Under each front corner of a small rover hangs a short rail, 20 mm wide, with a 6.2 mm slot along its underside and two vertical M5 screw passages 22 mm apart on its middle line; this part bolts there and steadies the lower end of the wheel's steering pivot. The pivot's steel bush, 12 mm across, stands vertically 30 mm outboard of that line, midway between the passages, slides in from below and must stay free to move along its axis; its lower face is 29 mm under the rail, and the turning knuckle, 22 across, ends 20 mm under it. The knuckle's steering arm, 15 mm wide, runs rearward from the pivot's axis, hangs 6 mm below the rail's underside and swings inboard by up to 30 degrees; the rail ends 17 mm behind that axis. A kerb drop pushes the bush outboard with 260 N, nothing may hang more than 38 mm below the rail, and six are needed a year for use outdoors up to 40 °C.

The bush sits low and far out, so the part is an L: a block 35 x 20 x 29 mm under the rail, and a 7 mm tongue that reaches out beneath the knuckle with 2 mm to spare. At 30 degrees the steering arm clears the block's rear corner by 1.1 mm. A knock that swings it on to 32 degrees lands on that corner, which stands 0.5 mm behind the rail's end, and may dent it by 0.3 mm before the rail takes the blow. It is printed in PETG on its underside, nearly solid.

The push of 260 N acts 25.5 mm below the rail and tilts the block with 6.6 N m, which pulls on the printed layers with 2.8 MPa: little for sound PETG, but a badly bonded layer could part. The M5 screws therefore run up through the block and clamp 24 mm of its height. Their heads are sunk 5 mm to save ground clearance.

The bush's hole is 12.2 mm, so it slides, with a small countersink below to lead it in. The wall around it is 4.9 mm, which gives 3.8 MPa. A gusset stiffens the tongue's root, and a low key in the rail's slot squares the part.

The model, in FreeCAD:

```python
"""Lower support. Under the stub rail; it guides the kingpin's bush. Y points outboard."""

import FreeCAD as App
import Part
from FreeCAD import Vector

CLEAR = {3: 3.4, 4: 4.5, 5: 5.5, 8: 9}
FRAME_W = 300
RAIL = 20
SLOT = 6.2
RAIL_Y = (FRAME_W - RAIL) / 2
KINGPIN_Y = 170
REACH = KINGPIN_Y - RAIL_Y
SUPPORT_W = 35
SUPPORT_PITCH = 22
LOWER_H, LOWER_T, LOWER_SINK, LOWER_NOSE = 29, 7, 5, 11
PRINT_PLAY = 0.2
BUSH_D = 12
WASHER = {3: (3.2, 7, 0.5), 4: (4.3, 9, 0.8), 5: (5.3, 10, 1), 6: (6.4, 12, 1.6), 8: (8.4, 16, 1.6)}  # ISO 7089


def block(x0, x1, y0, y1, z0, z1):
    """A box between limits."""
    return Part.makeBox(x1 - x0, y1 - y0, z1 - z0, Vector(x0, y0, z0))


def disc(x, y, d, z0, z1):
    """A cylinder along Z between two heights."""
    return Part.makeCylinder(d / 2, z1 - z0, Vector(x, y, z0))


support = block(-SUPPORT_W / 2, SUPPORT_W / 2, -RAIL / 2, RAIL / 2, -LOWER_H, 0)

left = Vector(-LOWER_NOSE, REACH, -LOWER_H)
right = Vector(LOWER_NOSE, REACH, -LOWER_H)
sides = Part.makePolygon([
    left,
    Vector(-SUPPORT_W / 2, RAIL / 2, -LOWER_H),
    Vector(SUPPORT_W / 2, RAIL / 2, -LOWER_H),
    right,
])
nose = Part.Arc(right, Vector(0, REACH + LOWER_NOSE, -LOWER_H), left).toShape()
plate = Part.Face(Part.Wire(sides.Edges + [nose])).extrude(Vector(0, 0, LOWER_T))

corner = Vector(-8, RAIL / 2, LOWER_T - LOWER_H)
gusset = Part.Face(Part.makePolygon([
    corner,
    corner + Vector(0, 7, 0),
    corner + Vector(0, 0, 7),
    corner,
])).extrude(Vector(16, 0, 0))

support = support.multiFuse([plate, gusset]).removeSplitter()

support = support.makeFillet(3, [
    e for e in support.Edges
    if abs(e.CenterOfMass.y + RAIL / 2) < 0.01 and e.BoundBox.ZLength > LOWER_H / 2
])

key = block(-6, 6, 0.2 - SLOT / 2, SLOT / 2 - 0.2, 0, 1.6)  # key in the rail's slot
key = key.makeChamfer(0.4, [e for e in key.Edges if e.CenterOfMass.z > 1.59])
support = support.fuse(key).removeSplitter()

bush_r = (BUSH_D + PRINT_PLAY) / 2
sink_r = BUSH_D / 2 + 0.6
cuts = [
    disc(0, REACH, 2 * bush_r, -LOWER_H, LOWER_T - LOWER_H),
    Part.makeCone(sink_r, bush_r, sink_r - bush_r, Vector(0, REACH, -LOWER_H)),
]
for x in (-SUPPORT_PITCH / 2, SUPPORT_PITCH / 2):
    cuts.append(disc(x, 0, CLEAR[5], -LOWER_H, 0))
    cuts.append(disc(x, 0, WASHER[5][1] + 0.4, -LOWER_H, LOWER_SINK - LOWER_H))
for tool in cuts:
    support = support.cut(tool)

result = support.removeSplitter()
Part.show(result)
```
